Please close the rear of a small underwater camera pod. Depths are from the body's rear face, positive into the body.

- Body: 38 mm outside, 28 mm bore, six M2 threads on a 33 mm circle. Water pressure is 1 bar.
- Camera: its back is at 8 mm. A rubber ring, 23 mm bore and 2.5 mm thick, lies on it and must be squeezed to 2 mm to hold the camera forward. A 2 mm peg, 9.3 mm off the axis, reaches back to 3 mm and marks the top.
- The same pod stands level on a deck or on shoulders that slope 48° to the left or right, and the picture must be upright in all three.
- A 5 mm lead enters by an M12 × 1.5 gland with 6 mm of thread. A plug of 9.8 × 4.5 mm on its end needs room behind the camera.
- The bracket behind lies flat on the cap. It has two 3.4 mm holes for M3 screws, 13 mm to each side of the axis, a 17.5 mm hole for the gland, and openings 4.6 mm wide for the heads of the M2 screws.

150 a year.

Since the pod is round, the cap is turned from 6061-T6 like a stopper, and anodised.

A 27.9 mm pilot goes 6 mm into the body. Its end stands 2 mm from the camera's back and squeezes the rubber ring by the half millimetre asked. A 25.6 mm groove in the pilot leaves 1.2 mm for a 1.5 mm O-ring, a squeeze of 20%.

Three blind holes of 2.1 mm, at the top and 48° to each side, take the camera's peg. Choosing one of them stands the picture upright on the deck or on either shoulder, so one cap serves all pods.

The disc behind is 10 mm thick. A 13 mm pocket gives the plug its room and leaves a 6 mm wall, the full length of the gland's thread. The two M3 threads for the bracket are blind, so they open no way for water. Six 2.4 mm holes pass the M2 screws.

CAD program (CadQuery, mm):

```python
"""Pod cap. z = 0 is the body's rear face, z runs into the body, and y points up when the pod stands on a level deck."""

import math
import cadquery as cq

EDGE = 0.5  # lead-in chamfer
PITCH = {2: 0.4, 3: 0.5, 4: 0.7, 5: 0.8, 6: 1, 8: 1, 10: 1, 12: 1.5, 16: 1.5}  # from M8 they are fine
CLEAR = {2: 2.4, 3: 3.4, 4: 4.5, 5: 5.5, 6: 6.6}
THREAD_DEPTH = {2: 7, 3: 6, 4: 9.5, 5: 11, 6: 12}
DRILL_POINT = 118
SHOULDER_ANGLE = 48
POD_D = 38
POD_BORE = 28
POD_PCD = 33
POD_SCREW_COUNT = 6
POD_CAP_T = 10
CAP_PILOT_L, CAP_GROOVE, CAP_SCREW_Y, CAP_ROOM, CAP_WALL = 6, (25.6, 2), 13, 13, 6
PEG_R = 9.3
PEG_HOLE = (2.1, 4)


def sin(angle):
    return math.sin(math.radians(angle))


def cos(angle):
    return math.cos(math.radians(angle))


def ring_of(pcd, count=4, start=45):
    return [(pcd / 2 * cos(start + 360 * k / count), pcd / 2 * sin(start + 360 * k / count)) for k in range(count)]


def tap_drill(d):
    return round(d - PITCH[d], 2)


def drill_depth(d, depth):
    return depth + 2 * PITCH[d]


def section_of(points):
    """The half section of a round piece, from (diameter, z) points."""
    return cq.Workplane("XZ").polyline([(d / 2, z) for d, z in points]).close()


def tapped(d, depth=None):
    """What drill and tap take out of a blind hole, downward from z = 0."""
    depth, core = depth or THREAD_DEPTH[d], tap_drill(d)
    bottom = drill_depth(d, depth)
    tip = bottom + core / 2 / math.tan(math.radians(DRILL_POINT / 2))
    return section_of([(0, 0), (d, 0), (d, -depth), (core, -depth), (core, -bottom), (0, -tip)]).revolve(360, (0, 0), (0, 1))


POD_SCREWS = ring_of(POD_PCD, POD_SCREW_COUNT, 90)
CAP_PILOT, CAP_GROOVE_AT = POD_BORE - 0.1, 2
CAP_OUTSIDE = [(CAP_PILOT - 2 * EDGE, CAP_PILOT_L), (CAP_PILOT, CAP_PILOT_L - EDGE), (CAP_PILOT, 0), (POD_D - 0.8, 0), (POD_D, -0.4), (POD_D, -POD_CAP_T)]
PEG_HOLES = [(PEG_R * sin(k * SHOULDER_ANGLE), PEG_R * cos(k * SHOULDER_ANGLE)) for k in (-1, 0, 1)]
CAP_INSIDE = [(CAP_ROOM + 2 * EDGE, CAP_PILOT_L), (CAP_ROOM, CAP_PILOT_L - EDGE), (CAP_ROOM, CAP_WALL - POD_CAP_T)]

cap = section_of([(12, -POD_CAP_T), *CAP_OUTSIDE[::-1], *CAP_INSIDE, (12, CAP_WALL - POD_CAP_T)]).revolve(360, (0, 0), (0, 1))

groove = cq.Workplane("XY").workplane(offset=CAP_GROOVE_AT).circle(POD_D / 2).circle(CAP_GROOVE[0] / 2).extrude(CAP_GROOVE[1])
cap = cap.cut(groove)

cap = cap.copyWorkplane(cq.Workplane("XY")).pushPoints(POD_SCREWS).hole(CLEAR[2])

cap_screw = tapped(3).rotate((0, 0, 0), (1, 0, 0), 180)
for way in (-1, 1):
    cap = cap.cut(cap_screw.translate((way * CAP_SCREW_Y, 0, -POD_CAP_T)))

cap = cap.copyWorkplane(cq.Workplane("XY", origin=(0, 0, CAP_PILOT_L))).pushPoints(PEG_HOLES).hole(*PEG_HOLE)

result = cap
```
